- One of two arms of an emergency hand crank that winds a raised seat down when the power fails.
- Datum: the axis of the handle bar's pivot, a shoulder screw with an M6 thread 11 mm long.
- An 8 mm hexagon driving key, 9.24 mm over its corners, passes through the arm 80 mm from the datum, parallel to the pivot. It ends flush with the arm's face on the handle bar's side, which the bar crosses at every turn with 0.5 mm to spare.
- A helper pushes the bar with 50 N. At worst one arm takes it all, 4 N m at the key.
- Between uses the arm's long edge hangs on a 20 mm magnet.
- Stored outdoors under cover, rarely used.
- 40 a year.

The magnet calls for steel, and the key has to be welded in, so S235 flat bar does both. The arm is sawn from 20 × 10 mm stock, drilled and tapped in a jig, and powder coated with its key, the thread and the key's driving end masked.

Strength does not set the size. Across the key's hole, 4 N m gives about 7 MPa. The 10 mm thickness gives the pivot screw nearly its whole thread. The 20 mm width leaves over 5 mm of steel on each side of the key's hole.

That hole is a plain 9.3 mm drilling. The hexagon's corners fit it closely, so the key stands square for welding, and no broached hexagon is needed. The weld runs round the key on the face away from the handle bar, as a bead on the other face would catch the bar. The arm runs 12 mm past each axis, 104 mm in all.

CAD program (CadQuery, mm):

```python
"""Crank arm."""

import cadquery as cq

CRANK_THROW = 80
CRANK_END = 12
CRANK_ARM_W = 20
CRANK_ARM_H = 10

# threads are plain, at their major diameter
result = (
    cq.Workplane("XY")
    .center(CRANK_THROW / 2, 0)
    .box(CRANK_THROW + 2 * CRANK_END, CRANK_ARM_W, CRANK_ARM_H)
    .faces(">Z")
    .workplane(origin=(0, 0, 0))
    .hole(6)
    .pushPoints([(CRANK_THROW, 0)])
    .hole(9.3)
)
```
